- This part guides five 24 V wires into their clamps and keeps the poles apart. 30,000 a year.
- Datum: middle wire's axis at the front face; x along the row, y up, z inward.
- Wires: 2.5–6 mm², pitch 7.5. Each must meet its bar's face at y = 2.3, from z = 14.5.
- Release blade: 3.5 wide, below each wire.
- Five copper bars, loaded from behind: each 6.2 wide (x −2.65 to 3.55 from its wire) and 25.6 high (y −22.5 to 3.1), ending at z = 28.5.
- Five hairpin springs in the bars: 5 wide, bow radius 4 about y = −17.7, z = 8.6.
- Front panel: z = 1.5 to 3.5, with an opening 40 wide from y = −13.2 up past the top.
- Sheet cover above at y = 6.9; circuit board behind at z = 31.3.
- Back, welded on once bars and springs are in: 1.3 thick from z = 30, with plugs that reach 1.5 into the rooms.
- Loads: 80 N pull on a wire, 40 N push.
- Flame class V-0.

Five deep rooms, all loaded from behind, suit a moulding whose core forms the chambers and whose cavity forms the entries. PA6 V0 insulates and meets the flame class.

- **Entries:** each mouth is 5.8 × 7.2 and ends in a 4.2 wide cone. The cone's top edge lies at y = 2.3, so the wire runs straight onto the bar.
- **Release holes:** 4.6 × 4, centred 6.7 below the wire, with room for the 3.5 blade.
- **Chambers:** 6.3 wide, which gives the bar 0.1 of play. At 7.5 pitch the walls are 1.2 thick at the front; 0.6° of draft thins them to about 0.6 at the back.
- **Shoulder:** from z = 3.6 the block drops to y = −23.5. The step bears on the panel over about 39 × 10 mm, over which an 80 N pull, if centred, would give 0.2 MPa. But the pull acts about 13 mm above the step, so the step alone can't hold it: the block tips about the step's upper edge until its lower end, some 10 mm below that edge, leans on the circuit board through the back. That puts about 80 × 13 / 10 ≈ 100 N on the board, which must be held against it, and 180 N on the edge. On a strip 1 mm high the edge then takes about 5 MPa, which PA6 bears easily.

Ten recesses, 0.6 deep, in the top need a slide in the tool.

The model, in CadQuery:

```python
"""Output housing."""

from math import cos, radians, tan
import cadquery as cq

PANEL_T = 2
PLAY = 0.1
DRAFT = 0.6


class LARGE:  # 2.5 to 6 mm2 stripped 15, collared ferrules to 4 mm2
    room = 6.3
    span = 24
    funnel = 14.5
    throat = 2.3
    bore = 4.2
    bar_t = 0.8
    bar_r = 0.7
    bow = 4


class OUTPUT:
    poles = 5
    pitch = 7.5
    width = 39.4
    above = 5.8
    below = 12.9
    proud = 1.5
    depth = 30
    mouth = (5.8, 7.2)
    release = (4.6, 4)
    release_y = 6.7
    clamp = LARGE


PROBE = (4.6, 2.6, 0.6)
PROBE_ZS = (3, 7)
FACE_T = 1.5
CELL_T = 1
SILL_T = 0.7
CONE_L = 1
SLOPE = 60


def poles(block):
    return [(k - (block.poles - 1) / 2) * block.pitch for k in range(block.poles)]


def shoulder(block):
    """Where (z) a block widens behind the panel, on which it bears when a wire is pulled."""
    return block.proud + PANEL_T + PLAY


def sill(block):
    return -block.release_y - block.release[1] / 2 - SILL_T


def cage(c):
    """A current bar's outer faces: the free edges of its flanges and its web (x), under the spring and over the wire (y)."""
    web = (c.room + c.bar_t) / 2
    return web - c.room + PLAY, web, c.throat - c.span - c.bar_t, c.throat + c.bar_t


def spring_width(c):
    return c.room - PLAY - c.bar_t - 0.6 * c.bar_r


def bow(block):
    """Centre (y, z) of a clamp spring's bow."""
    c = block.clamp
    return c.throat - c.span + c.bow, shoulder(block) + CELL_T + c.bow


def chambers(block):
    """The rooms for springs and bars, open to the back; the funnels end just before the springs' legs."""
    c, (y, z), slant = block.clamp, bow(block), tan(radians(SLOPE))
    leg_y = y + (c.bow + PLAY) / cos(radians(SLOPE))
    nose, inner = z - c.bow, CELL_T - block.below
    length, high = block.depth - FACE_T, c.span + 2 * c.bar_t
    flare = 2 * length * tan(radians(DRAFT))
    rooms = cq.Workplane("XY")
    for x in poles(block):
        rooms = rooms.union(
            cq.Workplane("XY", origin=(x + c.bar_t / 2, c.throat - c.span / 2, FACE_T))
            .rect(c.room, high)
            .workplane(offset=length)
            .rect(c.room + flare, high + flare)
            .loft(ruled=True)
        )
    front = (
        cq.Workplane("YZ")
        .polyline([(block.above, 0), (block.above, c.funnel), (leg_y + (c.funnel - z) * slant, c.funnel), (sill(block), z + (sill(block) - leg_y) / slant),
                   (sill(block) - 0.2, FACE_T), (inner + 0.1, FACE_T), (inner, nose), (-2 * c.span, nose), (-2 * c.span, 0)])
        .close()
        .extrude(block.width, both=True)
    )
    ledges = (  # a ledge ahead of each bar guides the bow
        cq.Workplane("XY", origin=(0, 0, z))
        .pushPoints([(x + cage(c)[0] + spring_width(c) + PLAY + c.bar_t, 0) for x in poles(block)])
        .rect(2 * c.bar_t, 3 * c.span)
        .extrude(-z, taper=-DRAFT)
    )
    return rooms.cut(front).cut(ledges)


def housing(block):
    c, (wide, high) = block.clamp, block.mouth
    straight, step = high - wide, shoulder(block)
    funnel = [(0, 0, wide), (0, c.funnel - CONE_L, wide - 0.3), (c.throat - (c.bore + straight) / 2, c.funnel, c.bore)]
    low = cage(c)[2] - CELL_T
    plan = cq.Sketch().rect(block.width, block.above - low).vertices().fillet(0.3)
    body = (
        cq.Workplane("XY", origin=(0, (block.above + low) / 2, 0))
        .placeSketch(plan)
        .extrude(block.depth, taper=-DRAFT)
    )
    under = (
        cq.Workplane("YZ")
        .polyline([(-block.below, 0), (-block.below - step * tan(radians(DRAFT)), step), (-2 * c.span, step), (-2 * c.span, 0)])
        .close()
        .extrude(block.width, both=True)
    )
    body = body.cut(under).cut(chambers(block))
    for x in poles(block):
        # it takes a ferrule's collar, and its cone leads the wire onto the bar
        sections = [
            cq.Workplane("XY", origin=(x, y, z)).slot2D(straight + size, size, 90).val()
            for y, z, size in funnel
        ]
        body = body.cut(cq.Workplane(obj=cq.Solid.makeLoft(sections, True)))
    releases = (
        cq.Workplane("XY")
        .pushPoints([(x, -block.release_y) for x in poles(block)])
        .rect(*block.release)
        .extrude(c.funnel, taper=DRAFT)
    )
    return body.cut(releases)


probes = (
    cq.Workplane("XY")
    .pushPoints([(x, OUTPUT.above, z) for x in poles(OUTPUT) for z in PROBE_ZS])
    .box(PROBE[0], 2 * PROBE[2], PROBE[1])
)

result = housing(OUTPUT).cut(probes)
```
